This part of a wafer robot's lift carriage carries the hollow reducer that turns the arms: its 115 mm flange rests on top with twelve M4 screws on a 102 mm circle, one at +x, and its 90 mm body hangs through. From the reducer's axis and that seat (y to the back), side plates stand at x ±66 with 0.5 mm shims, each with two M6 screws at y ±38 and a 5 mm dowel at y 26 (right) or −26 (left), all 8 mm down, the dowel holes being reamed together with the side plates once the reducer is lined up on its shaft; the motor's plate meets the underside 16 mm down with M4 screws at (±28, −51.5), M4 cable clips hang at (14, 51) and (40, −36), and the motor's body begins at y −59. The torque peaks at 50 N m, the air reaches 80 °C, and 150 are needed a year.

The reducer's torque has to reach the two side plates: 50 N m / 0.131 m = 0.38 kN at each end. A flat plate does that, milled from 6061-T6 stock.

It is 131 mm long, which fills the 132 mm between the side plates less two shims. Its depth of 116 mm carries the whole 115 mm flange and stops 1 mm short of the motor. The 16 mm thickness leaves 5 mm of metal above and below the M6 threads in the ends. These are 12 mm deep, two diameters, because they are cut in aluminium.

The 90 mm bore centres the reducer's body and leaves 13 mm of plate in front and behind. There the reducer's M4 threads keep 4 mm to the bore and 5 mm to the edge. They end inside the plate, as do those for the motor plate and the cable clips on the underside. The dowel holes are reamed to 4.97 mm, so 5 mm dowels sit tight. That is done at assembly, with the side plates screwed on; until then the holes are only drilled under size, and the model shows them finished.

The model, in CadQuery:

```python
"""Turn deck."""

import cadquery as cq

POST_X = (104, 120)
DOWEL_SEAT = 4.97
DOWEL_DEPTH = 10
PLATE_CLIP_THREAD = 6.5
RAIL_15 = dict(length=380, width=15, high=15, waist=11, pitch=60, holes=7, hole=4.5, head=7.5, sink=5.3,
               top=28, gap=4.3, block=(39.4, 34), over_caps=61.4, screws=(26, 26), thread=4, deep=5, nipple=24)
CHEEK_T = 10
DECK_T = 16
DECK_SCREW_Y = 38
DECK_DOWEL_Y = 26
DECK_THREAD = 12
CHEEK_X = POST_X[0] - RAIL_15["top"] - CHEEK_T  # inner face
DECK_SHIM = (92, 14, 0.5)  # its thickness is chosen at assembly, so that no deck pushes the rail blocks apart or pulls on its shaft
DECK_X = CHEEK_X - DECK_SHIM[2]
DECK_BACK = 58
REDUCER_25 = dict(flange=115, thick=9, circle=102, m=4, body=90, depth=27.5, out_z=21, length=55.5, bore=29, shaft=35,
                  out_d=76, out_circle=57, in_d=42, in_circle=35.5)
REDUCER_SCREWS = 12
MOTOR_SLOT_Y = 51.5
TURN_SLOT_X = 28
TURN_DECK_CLIPS = [(14, 51), (40, -36)]
COARSE = {1.6: 0.35, 2: 0.4, 3: 0.5, 4: 0.7, 5: 0.8, 6: 1, 10: 1.5}


def below(points, z):
    """Mouths of holes on a face that looks down."""
    underside = cq.Plane(origin=(0, 0, z), xDir=(1, 0, 0), normal=(0, 0, -1))
    return cq.Workplane(underside).pushPoints([(x, -y) for x, y in points])


def tap(mouths, m, depth):
    """A blind thread; its core hole runs two pitches further."""
    core, end = m - COARSE[m], -depth - 2 * COARSE[m]
    hole = (
        cq.Workplane("XZ")
        .polyline([(0, 0), (m / 2, 0), (m / 2, -depth), (core / 2, -depth), (core / 2, end), (0, end - 0.3 * core)])
        .close()
        .revolve(360, (0, 0, 0), (0, 1, 0))
        .val()
    )
    return mouths.eachpoint(lambda loc: hole.moved(loc), True)


TURN_PLATE_SCREWS = [(x, -MOTOR_SLOT_Y) for x in (-TURN_SLOT_X, TURN_SLOT_X)]
DECK_ENDS = [
    cq.Plane(origin=(side * DECK_X, 0, -DECK_T / 2), xDir=(0, side, 0), normal=(side, 0, 0))
    for side in (1, -1)
]

deck = (
    cq.Workplane("XY")
    .box(2 * DECK_X, 2 * DECK_BACK, DECK_T, centered=(True, True, False))
    .translate((0, 0, -DECK_T))
)

for end in DECK_ENDS:
    screws = cq.Workplane(end).pushPoints([(-DECK_SCREW_Y, 0), (DECK_SCREW_Y, 0)])
    dowel = cq.Workplane(end).center(DECK_DOWEL_Y, 0).circle(DOWEL_SEAT / 2).extrude(-DOWEL_DEPTH)
    deck = deck.cut(tap(screws, 6, DECK_THREAD)).cut(dowel)

# reducer seat
deck = deck.cut(cq.Workplane("XY").circle(REDUCER_25["body"] / 2).extrude(-DECK_T))
reducer_screws = cq.Workplane("XY").polarArray(REDUCER_25["circle"] / 2, 0, 360, REDUCER_SCREWS)
deck = deck.cut(tap(reducer_screws, REDUCER_25["m"], 2 * REDUCER_25["m"] + 0.5))
deck = deck.cut(tap(below(TURN_PLATE_SCREWS, -DECK_T), 4, 8))

deck = deck.cut(tap(below(TURN_DECK_CLIPS, -DECK_T), 4, PLATE_CLIP_THREAD))

result = deck
```
